An air cylinder in a robot's gripper pushes a wedge that closes two jaws. This is its moving part, rod included.

Datum: the cylinder's end wall on the rod side.

- Bore 50 mm; the cap's stop lies 28 mm from the datum. Stroke 18 mm.
- A 3 mm air port enters through the bore's side, centred 2 mm from the end wall, and must stay open at full stroke.
- Piston seal: O-ring 45.8 × 2.5.
- Rod seal and plain bush, both for 14 mm, within 12 mm outside the wall.
- Wedge: sits on the rod's end, 12.5 mm outside the wall with the piston back, held by one M6 screw.
- Air at 5 to 6 bar, often damp.
- 1,000 a year.

Damp air would rust plain steel and spoil the rod seal, so I choose stainless 303, which also turns cleanly. Head, groove and rod are cut in one chucking, and the rod is then ground to just under 14 mm for seal and bush.

From stop to wall is 28 mm and the stroke takes 18, so the piston is 10 mm long up to its shoulder. The head takes 8 of these at 49.9 mm diameter. The last 2 mm are a boss 28 mm across, which meets the wall and leaves a gap for air from the port. The head then covers half of the port, and the other half stays open. The groove, 3.2 mm wide with a 45.8 mm floor, squeezes the ring by about 0.4 mm.

The rod runs 30.5 mm on to the wedge. Six bar push with about 1,180 N, only some 9 MPa in the rod round its M6 thread, which is 14 mm deep.

CAD program (CadQuery, mm):

```python
"""Piston, drawn back against the cap. The rod points along +z, and the cylinder's end wall, the brief's datum, lies at z = 8."""

import math
import cadquery as cq

SLIP = 0.02  # the rod is this much under 14 mm, to slide in its bush
LEAD_IN = 0.5
DRILL_POINT = 140
PITCH = {3: 0.5, 4: 0.7, 5: 0.8, 6: 1.0, 8: 1.25, 10: 1.5, 12: 1.75, 16: 2.0}


def tapped(d, depth):
    """A tapped hole down from the origin, with its core drilled deeper."""
    core = round(d - PITCH[d], 1) / 2
    drill_depth = depth + 2.5 * PITCH[d]
    tip = drill_depth + core / math.tan(math.radians(DRILL_POINT / 2))
    return (
        cq.Workplane("XZ")
        .polyline([(0, 0), (d / 2, 0), (d / 2, -depth), (core, -depth), (core, -drill_depth), (0, -tip)])
        .close()
        .revolve(360, (0, 0, 0), (0, 1, 0))
    )


def groove(root, middle, width):
    """A groove round a turned piece."""
    return cq.Workplane("XY").workplane(offset=middle - width / 2).circle(root).circle(root / 2).extrude(width)


CYLINDER_TOP = 8
SLIDEWAY = 20
PISTON_BORE = 50
ROD_SEAL = (14, 20, 3)
STROKE = 18
PISTON_LOW = CYLINDER_TOP - STROKE - 10
PISTON_GROOVE = groove(45.8, PISTON_LOW + 4, 3.2)
WEDGE_BOTTOM = SLIDEWAY + 0.5

blank = (
    cq.Workplane("XY", origin=(0, 0, PISTON_LOW))
    .circle((PISTON_BORE - 0.1) / 2)
    .extrude(8)
    .edges("%CIRCLE")
    .chamfer(LEAD_IN)
    .faces(">Z")
    .workplane()
    .circle(28 / 2)
    .extrude(2)
    .faces(">Z")
    .edges()
    .chamfer(LEAD_IN)
    .faces(">Z")
    .workplane()
    .circle((ROD_SEAL[0] - SLIP) / 2)  # the rod is ground
    .extrude(WEDGE_BOTTOM - (CYLINDER_TOP - STROKE))
    .faces(">Z")
    .edges()
    .chamfer(LEAD_IN)
    .cut(PISTON_GROOVE)
)

result = blank.cut(tapped(6, 14).translate((0, 0, WEDGE_BOTTOM)))
```
